Two of these hold a linear axis under a machine frame, so 600 are needed a year. From above, the frame brings four M5 screws, 60 mm apart along the beam and 67 mm across, centred on it. Below lies the beam, 40 mm wide with a flat top. Each of its sides has a T-slot with sliding M3 nuts, centred 13.5 mm below the top. A carriage 76 mm wide passes 24 mm below the beam's top and must stay clear. So must the sensor flag on its side, which rises to 12.7 mm below the beam's top and comes within 31 mm of the centre plane. With the loaded carriage right beneath it, one hanger carries up to 100 N; starts push it lengthwise with up to 133 N and a crash with 1.25 kN. It also carries a small clip for a sensor plug on one M3 screw, 29.5 mm off the centre plane and 4 mm off the middle, and should work either way round. The hall is dry and dusty.

The frame's screws sit 33.5 mm off centre, well outside the 40 mm beam, so the hanger is a plate wider than the beam with a skirt down each side. It is milled from 6061-T6 plate in two set-ups, cross-drilled in a jig and anodised.

The plate is 69 by 76 by 10 mm. That leaves 4.5 mm from each M5 centre to the edges and gives the M5 threads 10 mm of length. The skirts are 17 mm deep: enough to put 1.8 mm of metal below the screw holes, and still 7 mm above the carriage. The flag rises past their lower edges, but runs 7 mm outside them and 5 mm outside the screws' heads.

The gap between the skirts is 40.1 mm, milled to suit each batch of beams, so the screws close 0.1 mm at most. They sit 57 mm apart. They hold the beam lengthwise by friction alone, so a crash may shift it. The clip's M3 thread is repeated diagonally opposite, so the hanger has no wrong way round.

The model, in CadQuery:

```python
"""Hanger. Origin in the face that lies on the beam."""

import cadquery as cq

TOP = 23.5
SIDE_SLOT_Z = 10
HANGER_L, HANGER_W, HANGER_T, HANGER_R = 69, 76, 10, 5
HANGER_HOLES, HANGER_SCREW_PITCH = (60, 67), 57  # four M5 for the machine's frame
SKIRT_W, SKIRT_GAP, SKIRT_H = 48, 40.1, 17  # the gap is milled 0.1 over the width of each batch of beams
PLUG_X = 0
PLUG_Y = -29.5
HOLDER_L = 8
HOLDER_THREAD = 6
PITCH = {2.5: 0.45, 3: 0.5, 4: 0.7, 5: 0.8}
TAP_DRILL = {2.5: 2.05, 3: 2.5, 4: 3.3, 5: 4.2}
M3_CLEAR = 3.4


def drill_depth(d, thread):
    """How deep the core hole goes for a blind thread."""
    return thread + 2.5 * PITCH[d]


def tapped(d, thread):
    """A blind tapped hole up from z = 0, with a drill's point."""
    core = TAP_DRILL[d]
    depth = drill_depth(d, thread)
    return (
        cq.Workplane("XZ")
        .polyline([
            (0, 0),
            (d / 2, 0),
            (d / 2, thread),
            (core / 2, thread),
            (core / 2, depth),
            (0, depth + 0.3 * core),
        ])
        .close()
        .revolve(360, (0, 0), (0, 1))
    )


def holder_screws():
    """A hanger takes the plug's clip either way round."""
    return [(s * (PLUG_X + HOLDER_L / 2), s * PLUG_Y) for s in (1, -1)]


hanger = (
    cq.Workplane("XY")
    .rect(HANGER_L, HANGER_W)
    .extrude(HANGER_T)
    .edges("|Z")
    .fillet(HANGER_R)
    .faces(">Z")
    .workplane()
    .rarray(*HANGER_HOLES, 2, 2)
    .hole(5)
)

skirt = (
    cq.Workplane("XY")
    .rect(HANGER_L, SKIRT_W)
    .extrude(-SKIRT_H)
    .cut(cq.Workplane("XY").rect(HANGER_L, SKIRT_GAP).extrude(-SKIRT_H))
)
hanger = hanger.union(skirt)

side_holes = (
    cq.Workplane("XZ", origin=(0, 0, SIDE_SLOT_Z - TOP))
    .rarray(HANGER_SCREW_PITCH, 1, 2, 1)
    .circle(M3_CLEAR / 2)
    .extrude(SKIRT_W / 2, both=True)
)
hanger = hanger.cut(side_holes)

for x, y in holder_screws():
    hanger = hanger.cut(tapped(3, HOLDER_THREAD).translate((x, y, 0)))

result = hanger
```
